A robot's wrist casting is open on both sides: a belt drive runs on one, cables lie on the other. Each side needs a removable cover, 4,000 a year for 2,000 arms.

Datum on either side: the wrist's bend axis on the milled seat.

- The seat's outline is a half circle of about 38 mm radius round the axis, running straight back to 150 mm behind it.
- M3 threads at 18 mm back, 30.5 mm above and below, and at 142.5 mm back on the centreline.
- On the belt side, pulleys 30 mm in diameter or less turn on the axis and 90 mm behind it. They stand 11.5 mm off the seat, their end screws 12.2 mm.
- On the cable side, cables stand up to 10.5 mm off the seat.
- The wrist works close to fixtures, so it should stay slim.
- Indoor, IP30, painted.

Both sides have the same outline and a screw pattern that is symmetrical about the centreline, so one moulding turned over serves both. The belt side sets the depth.

The pulley screws stand 12.2 mm off the seat. I put the inner face at 14 mm, which clears them by 1.8 mm, and with a 2.5 mm wall the cover is 16.5 mm deep. At 13 mm the gap would be 0.8 mm, which is too small over turning parts: 100 N from a hand or a fixture bends the flat face, 58 mm wide, by 0.7 mm if its edges count as clamped and by 1.6 mm if they count as hinged. At 14 mm even the hinged face stays 0.2 mm clear of the screws under that load. Every extra millimetre counts twice in the wrist's width, so this one costs 2 mm there.

Along the sides and the round end, the outer 9 mm are bevelled inward by about 8 mm, since the pulleys need no room near the edge. This takes the corners off where the wrist passes fixtures. The bevel's edges are rounded.

ABS takes paint well and gives a clean surface from the mould. Three bosses stand so close to the walls that they run into them and swallow their ribs. They leave 3 mm of plastic under the heads of M3 x 8 screws.

The model, in CadQuery:

```python
"""Wrist cover, drawn in its place on the belt side, which is the drive side.

The bend axis is the y axis, the milled seat is the plane y = 48, and -x is back.
"""

import math
import cadquery as cq

DRAFT = 1
COVER_WALL = 2.5
WRIST_R = 38.5
WRIST_REAR = -150
WRIST_SEAM = 48
WRIST_Y = 64.5      # the inner face stays clear of the turning pulley screws when the cover is pressed
WRIST_BEVEL = 9
WRIST_SCREWS = [(-18, -30.5), (-18, 30.5), (-142.5, 0)]


def lean(depth, draft=DRAFT):
    return abs(depth) * math.tan(math.radians(draft))


def on(a, b):
    return abs(a - b) < 0.01


COVER_GRIP = 3


def cover_boss(x, z, height, toward):
    """A screw boss that stands on the cover's seat, grows toward its shell and has a rib to the wall beside it."""
    seat, up = cq.Vector(x, WRIST_SEAM, z), cq.Vector(0, 1, 0)
    foot, top = 1.5 / 2, 1.5 / 2 + lean(height, DRAFT / 2)
    rib = (
        cq.Workplane(cq.Plane(seat, up.cross(cq.Vector(toward)), cq.Vector(toward)))
        .polyline([(-foot, 0), (foot, 0), (top, height), (-top, height)])
        .close()
        .extrude(15)
    )
    return rib.union(cq.Workplane(obj=cq.Solid.makeCone(5, 5 + lean(height), height, seat, up)))


def cover_hole(x, z, height):
    return (
        cq.Workplane("XY", origin=(x, WRIST_SEAM, z))
        .polyline([(0, -2), (1.7, -2), (1.7, COVER_GRIP), (3.1, COVER_GRIP), (3.1 + lean(height), height), (0, height)])
        .close()
        .revolve(360, (0, 0, 0), (0, 1, 0))
    )


def wrist_outline(y, inset, rear):
    r, x = WRIST_R - inset, WRIST_REAR + rear
    return (
        cq.Workplane("XZ", origin=(0, y, 0))
        .moveTo(0, -r)
        .threePointArc((r, 0), (0, r))
        .lineTo(x, r)
        .lineTo(x, -r)
        .close()
        .val()
    )


def shell(wall):
    edge, knee = lean(WRIST_SEAM), WRIST_Y - WRIST_BEVEL
    rows = [(WRIST_SEAM - bool(wall), edge + wall, edge + wall), (knee - 0.4 * wall, edge + 0.3 + wall, edge + 0.3 + wall),
            (WRIST_Y - wall, edge + WRIST_BEVEL - 1 + 0.4 * wall, edge + 0.7 + wall)]
    body = cq.Solid.makeLoft([wrist_outline(*row) for row in rows], True)

    def rounded(e):
        p = e.Center()
        return p.x > WRIST_REAR + 10 and (on(p.y, rows[1][0]) or on(p.y, rows[2][0]))

    return cq.Workplane(obj=body).edges().filter(rounded).fillet(5 - wall)


def make_wrist_cover():
    """The cover of the drive side; turned over, it is that of the cable side."""
    room = shell(COVER_WALL)
    for (x, z), toward in zip(WRIST_SCREWS, [(0, 0, -1), (0, 0, 1), (-1, 0, 0)]):
        room = room.cut(cover_boss(x, z, 20, toward))
    cover = shell(0).cut(room)
    for x, z in WRIST_SCREWS:
        cover = cover.cut(cover_hole(x, z, 20))
    return cover


result = make_wrist_cover()
```
